At the centre of a 410 mm steering wheel, a plate joins three welded spokes to a motor's flange. Take the flange's top face and the steering axis as datum.

The flange is 84 mm across, with a 58 mm pilot standing 2.5 mm high and six M4 threads at 0, 60, 120 degrees and so on, on a 72 mm circle. The spokes are 12 mm round rods at 30, 150 and 270 degrees. They start 48 mm from the axis, with their centre lines 2 mm above the face. The motor's fixed top lies 5.5 mm below it.

A plastic cover leaves 82 mm of radius. Its ribs will rest on the plate from 66 mm outward, every 30 degrees except at the spokes.

A driver may press down with 200 N at 190 mm radius, or pull as hard along the rim. Yearly need: 20,000.

Each rod needs a long weld and the flange a flat face, so the part is a flat S355 plate with three open slots. A compound die pierces and blanks it at this volume; the screw holes are drilled in a jig.

The slots are 12.2 mm wide and run from 45.5 mm radius to the edge at 74.5 mm, which gives each rod 24 mm of straight edge to weld on both sides. Between spokes the edge bulges to 80 mm, inside the cover and well under its ribs.

The plate is 5 mm thick. Where a slot ends, 200 N bends it with 200 × 145 = 29 N m. If only 60 mm of its width works, that is 116 MPa, a third of yield.

The 58.3 mm hole centres on the pilot. Six 4.5 mm holes take the screws, whose clamped faces stay unpainted: at 5.9 kN each they hold 190 N m by friction, against 38 N m.

The part in CadQuery (millimetres):

```python
"""Hub plate."""

import math
import cadquery as cq

PILOT_R = 29
WHEEL_SCREW_R = 36
FLANGE_SCREWS = range(0, 360, 60)
SPOKES = (30, 150, 270)
PLATE_T = 5
PLATE_REACH = 74.5
PLATE_R = 69
ROD_D = 12
ROD_START = 48


def polar(radius, degrees):
    return radius * math.cos(math.radians(degrees)), radius * math.sin(math.radians(degrees))


CLEARANCE = {3: 3.2, 4: 4.5, 6: 6.6, 8: 9}
PLATE_BORE, PLATE_SLOT, PLATE_CORNER = 2 * PILOT_R + 0.3, ROD_D + 0.2, PLATE_T / 2
SLOT_DEPTH = PLATE_REACH - (ROD_START - PLATE_CORNER)

plate = (
    cq.Workplane("XY")
    .polyline([polar(2 * PLATE_REACH, a + 60) for a in SPOKES])
    .close()
    .extrude(PLATE_T)
    # a rod is welded into each slot
    .polarArray(PLATE_REACH, SPOKES[0], 360, len(SPOKES))
    .rect(2 * SLOT_DEPTH, PLATE_SLOT)
    .cutThruAll()
)

# slot corners, then the three big corners of the triangle
plate = plate.edges("|Z").filter(lambda e: e.Center().Length < 1.5 * PLATE_REACH).fillet(PLATE_CORNER)
plate = plate.edges("|Z").filter(lambda e: e.Center().Length > 1.5 * PLATE_REACH).fillet(PLATE_R)

plate = (
    plate.faces(">Z")
    .workplane(origin=(0, 0, 0))
    .hole(PLATE_BORE)
    .pushPoints([polar(WHEEL_SCREW_R, a) for a in FLANGE_SCREWS])
    .hole(CLEARANCE[4])
)

result = plate
```
